- All cables and air of a robot arm enter through this plate, which closes the cable box in its base.
- Datum: y from the box's centre line, z from the floor.
- Box end: 256 wide at the foot and 249.5 at the top, z = 12 to 167; four M4 threads at y = ±116, z = 21 and 156; soft gasket between.
- Power housing: opening 112 × 35 at (-37, 60), M4 on 130 × 32.
- Encoder housing: 86 × 35 at (-51, 123), M4 on 103 × 32.
- Service housing: 25 × 39 at (78, 61), M4 at ±22 along y.
- Signal socket: 30 mm at (93, 129), fitted from behind, M4 at (-15, 15) and (15, -15) from its centre.
- Air union: M12 thread at (55, 129), with its nut behind.
- Earth bar behind: M4 at z = 31, y = -92, 2 and 95.
- The three housings are fitted from outside. Plugs are pushed and pulled by hand.
- Splashes; 300 a year.

Five fittings, an earth bar and a soft gasket share one flat plate held at its corners, so it has to be stiff and offer thread. At 5 mm, S235 gives an M4 screw seven turns. The ten housing screws go straight into the plate from outside, with no loose nuts behind them.

The other nine screw holes are clear. Four are for the plate's own screws, and five for the signal socket and earth bar, which have threads of their own and sit behind.

The plate measures 250 × 155 mm with 6 mm corners. It lies 3 mm inside the box's sides at the foot and, within a millimetre, flush with them at the top. A laser cuts the outline and openings, so a change of connector costs only a new cutting file. The small holes are drilled and tapped in a jig, since a thread needs a truer hole than a laser leaves. Powder coat protects the rest, with contact faces masked.

The air hole is 12.5 mm. At 12 mm it would leave the union's M12 thread no play, and powder coat, about 0.1 mm a side, would narrow it further. At 12.5 mm some 0.3 mm of play is left after coating.

The model, in CadQuery:

```python
"""Connector plate, drawn lying flat: x and y here are the brief's y and z, and the outer face is at z = 5."""

import cadquery as cq

CLEAR = {3: 3.4, 4: 4.5, 5: 5.5, 6: 6.6, 8: 9, 10: 11, 12: 13.5}
DRUM_FOOT = 12
BOX_HIGH = 167
BOX_PLATE_T = 5
PLATE_W, PLATE_SCREWS = 250, [(y, z) for y in (-116, 116) for z in (21, 156)]
# Openings: y, z, w, h, screws
POWER_OPENING = (-37, 60, 112, 35, [(y, z) for y in (-65, 65) for z in (-16, 16)])  # EN 175301-801 bulkhead housing, size 24 B
ENCODER_OPENING = (-51, 123, 86, 35, [(y, z) for y in (-51.5, 51.5) for z in (-16, 16)])  # likewise, size 16 B
SERVICE_OPENING = (78, 61, 25, 39, [(-22, 0), (22, 0)])
SIGNAL_AT, SIGNAL_D, AIR_AT, AIR_D = (93, 129), 30, (55, 129), 12
SIGNAL_SCREWS = ((-15, 15), (15, -15))
EARTH_SCREWS = [(y, 31) for y in (-92, 2, 95)]


def shifted(points, x, y):
    return [(x + dx, y + dy) for dx, dy in points]


OPENINGS = (POWER_OPENING, ENCODER_OPENING, SERVICE_OPENING)
HOUSING_SCREWS = [at for y, z, w, h, screws in OPENINGS for at in shifted(screws, y, z)]
SIGNAL_SPOTS = shifted(SIGNAL_SCREWS, *SIGNAL_AT)


def oblong(x, y, length, width, radius):
    return (
        cq.Workplane("XY")
        .center(x, y)
        .rect(length, width)
        .extrude(BOX_PLATE_T)
        .edges("|Z")
        .fillet(radius)
    )


part = oblong(0, (DRUM_FOOT + BOX_HIGH) / 2, PLATE_W, BOX_HIGH - DRUM_FOOT, 6)
for y, z, w, h, screws in OPENINGS:
    part = part.cut(oblong(y, z, w, h, 1.5))

# AIR_D is the union's thread; its hole leaves room for play and powder coat
result = (
    part.faces(">Z")
    .workplane(origin=(0, 0, BOX_PLATE_T))
    .pushPoints([SIGNAL_AT])
    .hole(SIGNAL_D)
    .pushPoints([AIR_AT])
    .hole(AIR_D + 0.5)
    .pushPoints(HOUSING_SCREWS)
    .hole(4)
    .pushPoints(PLATE_SCREWS + SIGNAL_SPOTS + EARTH_SCREWS)
    .hole(CLEAR[4])
)
```
